Cover for an optical encoder behind a motor, IP40, 5,000 a year. Origin: shaft axis, on the base's rear face; y toward the lead's exit, z rearward.

The base will follow your outline as far as y = 22.5, with a lip inside. At that end its fence, from y = 20.75 to 22.25, rises to z = 9.85 and shuts the case up to the lead's clamp. Its two screwed ears, 6.5 across, stand at (17.1, 19) and (-17.1, -19) and must stay outside, reachable from behind. Its posts at (±17.5, 9) end at z = 14 and take your screws. Inside are a disc guard, 29.2 across to z = 12 and 14.6 across to 15.4, with an eye 7 across round each post to z = 13.9, and a circuit board reaching from y = -20.5 to 20 within x = ±11, and x = 20 near y = -5. Your cover holds the guard down. The lead, in a 4.8 sleeve, leaves along y at z = 12.5 through a grommet that needs a 5.8 hole. A clamp plate, 22.6 wide, spans y = 22.7 to 33 with its rear face at z = 10 and screws at (±7.5, 27). Its jaw, at y = 28.6, reaches z = 10.85; pinch the lead to 3.3. There is 30 mm free behind.

The two ears decide the outline. A plain rectangle round the posts, the board and the lead's exit would cover their screws, so the cover is a cross, 46.6 over its wings at the rim, and the ears stand in two of its hollow corners.

It is moulded in PC-ABS with 1.5 walls, a 1.8 back and 1° of draft. At 17.5 deep it clears the guard's top by 0.3. Beyond y = 22.5 the neck is cut back to z = 7 and open at its front, where the clamp goes in. At the back it is 25.6 wide and ends at 34.5. The hole for the grommet lies across the mould's opening, so it needs a slide.

Two bosses carry the clamp at z = 10. Two ribs, at y = 26.6 and 30.6, stop at z = 14.15, which is 3.3 from the jaw. They stand on either side of it, so the lead is bent slightly as well as pinched.

The cover's own screws sit in wells 2 deep. These sink the 1.8 heads and bring the back down on to the posts at z = 14. There they stand 0.1 off the guard's eyes, and so hold it down.

CAD program (FreeCAD, mm):

```python
"""Encoder cover. Origin on the back face, at the shaft's axis, with z forward: the brief's z is 17.5 less this one, and its x is mirrored. The neck is cut back at its front, where the clamp goes in."""

import math
import FreeCAD as App
import Part
from FreeCAD import Vector

BACK_Z = -107.5
CORE_DRAFT = 3
MOULD_DRAFT = 1
PIN_DRAFT = 0.6
ROOT_FILLET = 0.4
COVER_BACK_Z = -127
COVER_STEP_Z = -116.5
WING, WING_TOP, WING_BOTTOM, NECK, NECK_TOP, COVER_CORNER, COVER_HOLLOW, COVER_EDGE = 23, 15, -12, 12.8, 34.5, 0.6, 3, 0.4
CLAMP_SCREWS = [(-7.5, 27), (7.5, 27)]
OUTLET_Z = -122
COVER_FOOT = -23
COVER_WALL = 1.5
COVER_FLOOR = 1.8
COVER_STEP = 22.5
OUTLET_HOLE = 5.8
BASE_T = 2
LIP_T = 1
PLAY = 0.15
BOSS_D, TAPPING_PILOT, TAPPING_CLEAR, WELL_D, WELL_DEPTH = 5, 1.8, 2.4, 4.8, 2
COVER_SCREWS = [(-17.5, 9), (17.5, 9)]
CLAMP_Z = -119.5
JAW_W = 1.2
JAW_AT = 28.6
JAW_OFFSET = 2
JAW_GAP = 3.3
COVER_DEPTH = BACK_Z - BASE_T - COVER_BACK_Z


def lean(height, draft):
    return abs(height) * math.tan(math.radians(draft))


def drafted(diameter, height, draft, foot):
    """A round boss or cored hole that narrows from its foot; a negative height hangs down."""
    return Part.makeCone(diameter / 2, diameter / 2 - lean(height, draft), abs(height), foot, Vector(0, 0, 1 if height > 0 else -1))


def cover_outline(grow, z):
    """The cross of the encoder cover, grown all round."""
    side = [(NECK + grow, COVER_FOOT - grow), (NECK + grow, WING_BOTTOM - grow), (WING + grow, WING_BOTTOM - grow),
            (WING + grow, WING_TOP + grow), (NECK + grow, WING_TOP + grow), (NECK + grow, NECK_TOP + grow)]
    corners = [Vector(x, y, z) for x, y in side + [(-x, y) for x, y in reversed(side)]]
    arcs = []
    for i, corner in enumerate(corners):
        # every third corner is a hollow one
        radius = COVER_HOLLOW - grow if i % 3 == 1 else max(COVER_CORNER + grow, 0.5)
        before = (corners[i - 1] - corner).normalize()
        after = (corners[(i + 1) % len(corners)] - corner).normalize()
        middle = corner + (before + after) * (radius * (1 - math.sqrt(0.5)))
        arcs.append((corner + before * radius, middle, corner + after * radius))
    edges = []
    for i, arc in enumerate(arcs):
        edges.append(Part.Arc(*arc).toShape())
        edges.append(Part.LineSegment(arc[2], arcs[(i + 1) % len(arcs)][0]).toShape())
    return Part.Wire(edges)


def fillet_foot(shape, z, radius):
    """Round all the edges that lie at the height z."""
    return shape.makeFillet(radius, [e for e in shape.Edges if abs(e.CenterOfMass.z - z) < 0.001])


COVER_FLARE = lean(COVER_DEPTH, MOULD_DRAFT)
CLAMP_LEVEL, STEP_LEVEL, OUTLET_LEVEL = CLAMP_Z - COVER_BACK_Z, COVER_STEP_Z - COVER_BACK_Z, OUTLET_Z - COVER_BACK_Z
JAW_L = OUTLET_HOLE + 2


def neck_step():
    points = [(COVER_STEP + lean(COVER_DEPTH - STEP_LEVEL, CORE_DRAFT), STEP_LEVEL), (2 * NECK_TOP, STEP_LEVEL), (2 * NECK_TOP, COVER_DEPTH), (COVER_STEP, COVER_DEPTH)]
    outline = Part.makePolygon([Vector(-WING, y, z) for y, z in points + points[:1]])
    return Part.Face(outline).extrude(Vector(2 * WING, 0, 0))


def outlet_hole():
    return Part.makeCylinder(OUTLET_HOLE / 2, 2 * COVER_WALL, Vector(0, NECK_TOP - COVER_WALL - PLAY, OUTLET_LEVEL), Vector(0, 1, 0))


cover = Part.makeLoft([cover_outline(0, 0), cover_outline(COVER_FLARE, COVER_DEPTH)], True, True)
cover = fillet_foot(cover, 0, COVER_EDGE)
hollow = Part.makeLoft([cover_outline(lean(COVER_FLOOR, MOULD_DRAFT) - COVER_WALL, COVER_FLOOR), cover_outline(COVER_FLARE - COVER_WALL, COVER_DEPTH)], True, True)
hollow = fillet_foot(hollow, COVER_FLOOR, ROOT_FILLET)
cover = cover.cut(hollow).cut(neck_step())

# bosses for the clamp screws, two ribs under the lead and wells for the cover screws
added, removed = [], []
for x, y in CLAMP_SCREWS:
    added.append(drafted(BOSS_D, CLAMP_LEVEL - COVER_FLOOR, MOULD_DRAFT, Vector(x, y, COVER_FLOOR)))
    removed.append(drafted(TAPPING_PILOT + 0.05, COVER_WALL - CLAMP_LEVEL, PIN_DRAFT, Vector(x, y, CLAMP_LEVEL)))
for k in (-1, 1):
    added.append(Part.makeBox(JAW_L, JAW_W, OUTLET_LEVEL - JAW_GAP / 2 - COVER_FLOOR, Vector(-JAW_L / 2, JAW_AT + k * JAW_OFFSET - JAW_W / 2, COVER_FLOOR)))
for x, y in COVER_SCREWS:
    added.append(drafted(WELL_D + 2 * LIP_T + 0.4, WELL_DEPTH, MOULD_DRAFT, Vector(x, y, COVER_WALL)))
    removed.append(drafted(WELL_D, WELL_DEPTH, MOULD_DRAFT, Vector(x, y, 0)))
    removed.append(Part.makeCylinder(TAPPING_CLEAR / 2, COVER_DEPTH, Vector(x, y, 0)))
removed.append(outlet_hole())

cover = cover.multiFuse(added).removeSplitter()
for tool in removed:
    cover = cover.cut(tool)

result = cover.removeSplitter()
Part.show(result)
```
